This part holds a car clutch's spring and pressure plate to the flywheel. Heights are from the flywheel's friction face. Six M8 screws on a 262 mm circle stand on pads 12 mm high, where the wheel is 278 mm across. A wear-adjusting ring presses outward with 8.6 kN, the spring's 6.8 kN and the 1.8 kN of a sensor ring under the spring; the adjusting ring's back is 36.7 mm high, and its twelve ramps, 92 mm from the axis and 30° apart, need edges to climb on. Two small springs turn that ring and need a seat. Three straps drive the pressure plate with half of 410 Nm; their 5 mm rivets sit 130 mm from the axis, in washers whose upper faces lie at 18 mm. The straps' other ends are riveted to the plate last, through this part. Four 5 mm rivets at 72 mm hold a stop ring, and four at 75 mm the sensor ring. The need is 60,000 a year.

A deep, round shape with many holes is a press job: 3 mm DC01, blanked, drawn, then pierced so that drawing cannot shift the holes.

The crown's inside lies 37 mm above the friction face, just over the adjusting ring. Twelve 10 mm square windows give each ramp an edge. The rim lies at 18 mm, where the strap washers sit, and dips to the pads in six dimples round the screws. The steps and dimples also stiffen the sheet against the spring.

Each strap spans 27° of its circle, so its line passes 130 × cos 13.5° = 126.4 mm from the axis, and it pulls with 205,000 / (126.4 × 3) = 541 N. Three 14 mm notches in the rim let the riveting tool reach the straps' far ends. Two tongues in the centre opening seat the small springs. These push the adjusting ring clockwise, seen from the gearbox. Its ramps rise clockwise too, so it slides down them and cannot take up wear. The ring's designer is asked to mirror all twelve, each about its window's centre, to rise 1 mm in 10 mm anticlockwise; the square windows suit both. Several small holes in the rim complete the piercing. Three openings of 11 mm, centred 133 mm from the axis, would as closed holes leave only 139 − 133 − 5.5 = 0.5 mm of metal at the edge, and the 14 mm ones 2 mm; in 3 mm sheet such strips tear or bulge. Both kinds therefore run out to the edge as notches of their full width.

The 8.4 mm screw holes alone centre the cover, so it can sit 0.2 mm off. That saves dowels, but the clutch must be balanced on its flywheel.

CAD program (CadQuery, mm):

```python
"""Clutch cover. z points away from the flywheel, whose friction face lies at z = 38."""

import cadquery as cq
from math import cos, radians, sin


def polar(r, angle):
    return r * cos(radians(angle)), r * sin(radians(angle))


def circle_of(r, count, first=0):
    return [polar(r, first + 360 * k / count) for k in range(count)]


def rounded(corners):
    """An outline from its corners (x, y, radius)."""
    outline = cq.Wire.makePolygon([cq.Vector(x, y, 0) for x, y, _ in corners], close=True)
    for x, y, r in corners:
        if r:
            spot = cq.Vector(x, y, 0)
            corner = min(outline.Vertices(), key=lambda v: (v.Center() - spot).Length)
            outline = outline.fillet2D(r, [corner])
    return outline


def pressing(corners, t):
    """One side of a round pressed sheet: all that lies within the section (radius, z, corner radius), grown by t."""
    outline = rounded(corners)
    if t:
        outline = outline.offset2D(t)[0]
    section = cq.Sketch().face(outline).push([(-100, 0)]).rect(200, 400, mode="s").reset()
    return cq.Workplane("XZ").placeSketch(section).revolve(360, (0, 0, 0), (0, 1, 0))


CLUTCH_TURN = 25  # to the first cover screw
PADS, LEDGE, DISH, COVER_T, COVER_D = 50, 56, 75, 3, 278
COVER_BOLTS = circle_of(131, 6, CLUTCH_TURN)
LUG_ANGLE, STRAP_SPAN, STRAP_R = 101, 27, 130
RING_RIVETS = circle_of(72, 4, CLUTCH_TURN + 45)
SPOKES = [CLUTCH_TURN + a for a in (-30, 30, 150, 210)]
PIVOT_RIVETS = [polar(75, a) for a in SPOKES]
PIVOT_R, WINDOW, WINDOW_TURN = 92, 10, 9
COVER_SECTION = [(-30, DISH, 0), (97, DISH, 10), (103, DISH + 3, 7), (117, DISH + 3, 8), (120, LEDGE, 6), (170, LEDGE, 0), (170, 0, 0), (-30, 0, 0)]
OPENING = [(3, 66), (6, 80), (20, 80), (23, 74), (45, 74), (48, 66), (77, 66), (80, 73), (85, 73), (87, 81), (104, 82), (122, 82), (134, 73), (150, 73), (153, 66)]
SPRING_TONGUE = [(68, 9), (73, 9), (73, 2), (77, 2), (77, 9), (86, 9), (80, 30), (64, 26)]
RIM_HOLES = [(6, 133, (36, 45, 64, 74)), (4, 134, [12]), (5.2, STRAP_R, [LUG_ANGLE + STRAP_SPAN]), (10, 141, [115])]
RIM_NOTCHES = [(14, STRAP_R, LUG_ANGLE), (11, 133, 55)]  # open to the edge, where closed holes would leave strips of 2 and 0.5


def clutch_cover_form(t):
    """All that lies under the cover's inner face (t = 0) or its outer face. Each screw sits in a dimple."""
    form = pressing(COVER_SECTION, t)
    inner_end = 111 + t * 0.7
    outline = cq.Sketch().rect(200 - inner_end, 2 * (23 - t * 0.7)).vertices().fillet(21 - t * 0.7).reset()
    top = cq.Plane(origin=((200 + inner_end) / 2, 0, PADS + t + 30), xDir=(1, 0, 0), normal=(0, 0, -1))
    dimple = cq.Workplane(top).placeSketch(outline).extrude(30, taper=20)
    for k in range(6):
        form = form.cut(dimple.rotate((0, 0, 0), (0, 0, 1), CLUTCH_TURN + 60 * k))
    return form


def clutch_cover_opening():
    points = [polar(r, a + half) for half in (0, 180) for a, r in OPENING]
    opening = cq.Workplane("XY").polyline(points).close().extrude(100)
    tongue = cq.Workplane("XY").polyline(SPRING_TONGUE).close().extrude(100)
    for half in (0, 180):
        opening = opening.cut(tongue.rotate((0, 0, 0), (0, 0, 1), CLUTCH_TURN + 90 + half))
    return opening


cover = clutch_cover_form(COVER_T).cut(clutch_cover_form(0))
cover = cover.intersect(cq.Workplane("XY", origin=(0, 0, PADS)).circle(COVER_D / 2).extrude(40))
cover = cover.cut(clutch_cover_opening())

window = cq.Sketch().rect(WINDOW, WINDOW).vertices().fillet(1.5).reset()
cover = cover.cut(cq.Workplane("XY").polarArray(PIVOT_R, WINDOW_TURN, 360, 12).placeSketch(window).extrude(100))

for spots, d in ((COVER_BOLTS, 8.4), (RING_RIVETS + PIVOT_RIVETS, 5.2), *((circle_of(r, 3, a), d) for d, r, angles in RIM_HOLES for a in angles)):
    cover = cover.cut(cq.Workplane("XY").pushPoints(spots).circle(d / 2).extrude(100))

for d, r, first in RIM_NOTCHES:
    notch = cq.Sketch().slot(20, d)
    cover = cover.cut(cq.Workplane("XY").polarArray(r + 10, first, 360, 3).placeSketch(notch).extrude(100))

result = cover
```
